In a camera head, a stepper drives a worm through a short belt. You design the piece that joins the motor to the worm's bearing block.

Use the worm's axis and the block's end face as datum, with a toward the worm wheel and b upward. The face has M4 threads at a = -18.5, b = -5 and 7. The worm's 6 mm shaft comes out at the origin. Round it, shim rings of 13 × 19 mm stand up to 0.05 mm proud and must be held in.

The motor is a NEMA 17 (31 mm pitch, 22 mm pilot), at a = -3, b = 39.4, on the block's side. It must slide 2 mm toward the worm to take the belt and 1 mm away to tension it. The pulleys turn 8 mm outside the face. The block's ears reach up to b = -11.

Worm thrust is 160 N rated, and 400 N when the overload clutch slips. Dry. Two per robot, 200 a year.

All the interfaces lie on one face, so this is a flat plate, laser cut from 5052. The pulleys limit its thickness. At 3.04 mm, a 1 mm washer and a 3 mm M3 head end at 7 mm, 1 mm short of them.

The motor's holes are slots, 3 mm longer than they are wide, and so is the 22.4 mm pilot opening. That gives the whole slide from -2 to +1 mm. A 14 mm hole passes the worm's shaft but still covers the shim rings, so the plate takes out the worm's end float. Its lower edge stops 0.3 mm above the block's ears.

Both M4 screws lie on one side of the worm, so thrust bends the plate outward. Counting only the metal below the motor's slots, the rated 160 N on 18.5 mm gives about 90 MPa. The 400 N of a slipping clutch could set it slightly, and that has to be tested.

The model, in build123d:

```python
"""Motor plate. x and y run along the brief's a and b, but x = 0 is the worm wheel's axis; the worm's axis is at x = WORM_Y, y = 0. z runs outward from the block's end face."""

from math import atan, cos, degrees, radians
from build123d import *

SIDES = (1, -1)  # the two signs of a symmetrical pattern
STOUT = 3.04
MODULE = 1
WORM_TEETH = 50
WORM_D = 16
LEAD_ANGLE = degrees(atan(MODULE / WORM_D))
WHEEL_PITCH_R = MODULE * WORM_TEETH / 2 / cos(radians(LEAD_ANGLE))
WORM_Y = -(WHEEL_PITCH_R + WORM_D / 2)
STAGE_BASE = -16
MOTOR_AT = (WORM_Y - 3, 39.4)
MOTOR_PITCH = 31
BELT_SLIDE = (-2, 1)
BLOCK_EAR = (12, 5)
PLATE_SCREWS = [(WORM_Y - 18.5, z) for z in (-5, 7)]
ADD = Mode.ADD
CUT = Mode.SUBTRACT
CENTRE = [(0, 0)]
CLEAR = {2: 2.4, 3: 3.4, 4: 4.5, 5: 5.5, 6: 6.6, 8: 9}


def square_of(a, b=None, at=(0, 0)):
    return [(at[0] + i * a / 2, at[1] + k * (b or a) / 2) for i in SIDES for k in SIDES]


def prism(points, z0, z1, plane=Plane.XY, mode=ADD, r=0):
    with BuildSketch() as outline:
        Polygon(*points, align=None)
        if r:
            fillet(outline.vertices(), r)
    pull(outline.sketch, z0, z1, plane, mode)


def pull(sketch, z0, z1, plane=Plane.XY, mode=ADD):
    extrude(plane.offset(z0) * sketch, amount=z1 - z0, dir=plane.z_dir, mode=mode)


def rod(d, z0, z1, spots=CENTRE, plane=Plane.XY, mode=ADD):
    with Locations(*[plane.location * Pos(x, y, (z0 + z1) / 2) for x, y in spots]):
        Cylinder(d / 2, abs(z1 - z0), mode=mode)


def hole(d, z0, z1, spots=CENTRE, plane=Plane.XY):
    rod(d, z0, z1, spots, plane, CUT)


def slot(length, width, z0, z1, spots=CENTRE, plane=Plane.XY, angle=0, mode=CUT):
    with BuildSketch() as outline:
        with Locations(*spots):
            SlotOverall(length, width, rotation=angle)
    pull(outline.sketch, z0, z1, plane, mode)


(y, z), foot = MOTOR_AT, STAGE_BASE + BLOCK_EAR[1] + 0.3
travel, middle = BELT_SLIDE[1] - BELT_SLIDE[0], (y, z + sum(BELT_SLIDE) / 2)
with BuildPart() as plate:
    prism([(WORM_Y - 24, foot), (WORM_Y + 12, foot), (WORM_Y + 12, 12), (y + 21, z - 23), (y + 21, z + 21), (WORM_Y - 24, z + 21)], 0, STOUT, r=2)
    hole(14, 0, STOUT, [(WORM_Y, 0)])
    slot(22.4 + travel, 22.4, 0, STOUT, [middle], angle=90)
    slot(CLEAR[3] + travel, CLEAR[3], 0, STOUT, square_of(MOTOR_PITCH, at=middle), angle=90)
    hole(CLEAR[4], 0, STOUT, PLATE_SCREWS)

result = plate.part
```
